Under the canopy of a spraying drone, a removable lid closes the opening over the flight electronics and carries two small modules. Measured from the centre of the opening, which is a hexagon 136 mm across flats with corners on the x axis, M3 nuts lie in the plate below at 85 mm radius toward each corner; a 38 × 44 mm receiver (25 g) sits at x = 20 and a 34 × 47 mm pump regulator (55 g) at x = -34, both centred on y = 0 with the longer side along y. Leads up to 4 mm thick and plugs of 4 × 7 mm must pass between the two levels, screw heads on the plate begin 92 mm from the centre opposite each flat, and 2,000 lids are needed a year in a damp, dusty space.

The load is only 80 g of modules, so a flat 2 mm sheet is enough. Phenolic laminate does not conduct, which suits a lid with leads lying over it, and it is routed to outline without a die.

The lid is a hexagon 164 mm across flats. It overlaps the opening by 14 mm at each flat and stays 10 mm clear of the neighbouring screw heads. The six 3.4 mm holes sit in the corners, where there is most material outside the opening.

Six slots of 26 × 7 mm lie in two rows at y = ±38. Their inner ends are at y = ±25, just beyond the regulator's edge at 23.5, so a lead can drop through beside either module. The 7 mm width lets a signal plug pass without being taken off its lead.

CAD program (CadQuery, mm):

```python
"""Hatch."""

import math
import cadquery as cq

PLATE_T = 2
HATCH = 82
HATCH_SCREW_R = 85
HATCH_SLOTS = (40, 76)

hatch = (
    cq.Workplane("XY")
    .polygon(6, 2 * HATCH / math.cos(math.pi / 6))
    .extrude(PLATE_T)
    .edges("|Z")
    .fillet(10)
    .faces(">Z")
    .workplane(origin=(0, 0, 0))
    .rarray(*HATCH_SLOTS, 3, 2)
    .slot2D(26, 7, 90)
    .cutThruAll()
    .faces(">Z")
    .workplane(origin=(0, 0, 0))
    .polarArray(HATCH_SCREW_R, 0, 360, 6)
    .hole(3.4)
)

result = hatch
```
